Ballast for a lift truck's rear corner: as much mass as fits, low down. One goes on each side of the truck, 40 a year.

Measure x rearward from the bulkhead and y outward from the drive bay's wall. A steel channel's back stands at y = 177, as far as x = 205. All these are welded to the floor, and flame cutting scatters. Two M20 tie rods rise at x = 60 and 270, y = 57. Four more slabs, 272 kg together, rest on yours, 180 mm above the floor.

The slab also carries a laser scanner of 114 mm diameter, its axis upright at x = 320, y = 169. The scanner's bracket needs an upright face 130 mm from that axis, looking rearward and 15° outward, with two M6 threads 28 mm apart, 90 mm above the floor. The scanner's view must stay free from 21° rearward of straight inboard. The slab is placed by crane.

Only mass counts here, so this is S235 plate, flame cut, 180 mm thick to fill the height under the stack. The outline stays 10 mm off the bay wall and the channel, which leaves room for weld fillets and cutting scatter.

Beside the scanner the slab narrows to a tail that ends at x = 370. The tail supports the rear of the stack, passes the scanner's body with 10 mm to spare, and stays 10 mm outside the 21° line along its whole edge. Its outer corner therefore lies at x = 335, y = 102: at x = 345 it would clear that line by only 0.7 mm, while a flame cut through 180 mm can stray by some 3 mm and so reach into the view. The step between body and tail is cut at 15°, so it serves directly as the bracket's face, with two M6 threads at mid-height.

What remains weighs about 414 cm² × 18 cm × 7.85 g/cm³ = 58.5 kg. It therefore gets an M16 thread for a lifting eye over its centre of mass. The eye's thread is in both faces and the M6 holes lie at half height, so the same slab turned over fits the other side. The tie rods pass through 22 mm holes.

The part in OpenSCAD (millimetres):

```openscad
/*
Low slab, drawn for the truck's left side. Its slanted face carries a rear scanner.

Here x runs forward, and the bulkhead's rear face is at x = -630; y runs outward from the truck's middle,
and the bay wall's outer face is at y = 215; z = 0 is the slab's half height, 90 above the floor.
*/

$fn = 96;
eps = 0.5;

SIDES = [-1, 1];  // right, left
PITCH = [[3, 0.5], [4, 0.7], [5, 0.8], [6, 1], [8, 1.25], [10, 1.5], [12, 1.75], [16, 2], [20, 2.5]];  // ISO 261 coarse
CLEAR = [[3, 3.4], [4, 4.5], [5, 5.5], [6, 6.6], [8, 9], [10, 11], [12, 13.5], [16, 17.5], [20, 22]];  // ISO 273 medium
HALF = 460;
SKIRT = 30;
WALL = 3;
FLOOR_Z = [SKIRT, 80];
INSIDE = HALF - WALL;
LINER = [60, 65, 4];
LINER_BACK = INSIDE - LINER[1];
BAY_Y = [175, 215];
BEAD = 10;  // room for a fillet weld and the scatter of flame cutting, beside every slab
SLAB_X = [-1060, -648];
SLAB_Y = [BAY_Y[1] + BEAD, 441];
LOW_SLAB_T = 180;
LOW_SLAB_TAIL = [[-965, 317], [-1000, SLAB_Y[0]]];  // the tail bears the stack, 10 outside the scanner's view
TIE_ROD_X = [-900, -690];
TIE_ROD_Y = 272;
LOW_SLAB_EYE = [-794, 292];
SCANNER_REACH = 130;
SCANNER_H = 130;
SCANNER_Z = [55, 85];
REAR_SCANNER = [-950, 384];  // far enough out to look along the flank and across the rear face
CORNER_HANGER_TURN = 15;
BRACKET_DROP = 45;
BRACKET_PITCH = 28;

// Plain hole, down from the origin.
module drill(diameter, depth) {
    translate([0, 0, -depth - eps])
        cylinder(d = diameter, h = depth + 2 * eps);
}

// Blind tapped hole, down from the origin.
module tapped_hole(size, depth) {
    pitch = lookup(size, PITCH);
    core = (size - pitch) / 2;
    deep = depth + 3 * pitch;
    rotate_extrude()
        polygon([[0, eps], [size / 2, eps], [size / 2, -depth], [core, -depth],
                 [core, -deep], [0, -deep - 0.6 * core]]);
}

wall_turn = 180 - CORNER_HANGER_TURN;
wall = [REAR_SCANNER[0] - SCANNER_REACH * cos(wall_turn),
        REAR_SCANNER[1] - SCANNER_REACH * sin(wall_turn),
        SCANNER_Z[1] + SCANNER_H - FLOOR_Z[1] - LOW_SLAB_T / 2];
outer = LINER_BACK - BEAD;
slant = [for (y = [outer, LOW_SLAB_TAIL[0][1]])
    [wall[0] + (y - wall[1]) * tan(CORNER_HANGER_TURN), y]];

difference() {
    linear_extrude(height = LOW_SLAB_T, center = true)
        polygon(concat([[SLAB_X[1], SLAB_Y[0]], [SLAB_X[1], outer]], slant, LOW_SLAB_TAIL));

    // tie rods
    for (x = TIE_ROD_X)
        translate([x, TIE_ROD_Y, LOW_SLAB_T / 2])
            drill(lookup(20, CLEAR), LOW_SLAB_T);

    // lifting eyes, above and below
    for (s = SIDES)
        translate([LOW_SLAB_EYE[0], LOW_SLAB_EYE[1], s * LOW_SLAB_T / 2])
            rotate([s < 0 ? 180 : 0, 0, 0])
                tapped_hole(16, 30);

    // bracket screws, square to the slanted face
    translate(wall)
        rotate([0, 0, wall_turn])
            for (s = SIDES)
                translate([0, s * BRACKET_PITCH / 2, -BRACKET_DROP])
                    rotate([0, 90, 0])
                        tapped_hole(6, 14);
}
```
